- In a die's guide pillar, this part keeps a sprung ball cage from jumping off when the upper half is lifted away.
- Datum: the pillar's tip. The pillar has an M12 thread 14 mm deep, then a 10.2 mm bore down to 72 mm.
- A 7 mm rod slides through the part. Its head, 9.5 mm wide, hangs underneath and must be caught 12 mm below the tip.
- The rod is 70 mm long overall. It is dropped in first, head down, and this part goes in over it.
- A cap on the rod comes down to 6.2 mm above the tip.
- Load when the head is caught: about 19 N, estimated from 30 mm of spring squeeze at 0.62 N/mm.
- In work the rod slides 17.5 mm each way, 120 times a minute, and its head stays clear.
- Constant vibration, oil mist.
- Yearly need: 72.

A threaded ring does this job: it guides the rod and catches its head. It is turned from C45, since 19 N asks for nothing harder.

- **Outside:** M12, 12 mm long. Flush with the pillar's tip, its underside lies at the 12 mm where the head must stop, and in work the cap clears it by 6.2 mm.
- **Bore:** 7.2 mm, which leaves the rod 0.1 mm a side. The 9.5 mm head overlaps it by 1.15 mm all round.
- **Slot:** 2 mm wide and 2 mm deep, right across the top. While the rod rests on the floor of the 72 mm bore, its upper end lies 2 mm below the tip, level with the slot's floor. A flat blade can then reach across and drive the gland in.
- **Ends:** 1 mm chamfers at both ends start the thread easily.

Thread locker holds it against the vibration.

The model, in OpenSCAD:

```openscad
// Stopper gland, slotted end up. z = 0 is its underside, 12 mm below the pillar's tip.

$fn = 96;

ROD_D = 7;
GLAND_L = 12;
GLAND_SLOT = 2;

eps = 0.01;

// Revolves a profile of [diameter, z] corners about z.
module turned_part(profile) {
    rotate_extrude()
        polygon([for (p = profile) [p[0] / 2, p[1]]]);
}

difference() {
    turned_part([
        [ROD_D + 0.2, 0], [10, 0], [12, 1],
        [12, GLAND_L - 1], [10, GLAND_L], [ROD_D + 0.2, GLAND_L]
    ]);
    translate([-GLAND_SLOT / 2, -7, GLAND_L - GLAND_SLOT])
        cube([GLAND_SLOT, 14, GLAND_SLOT + eps]);
}
```
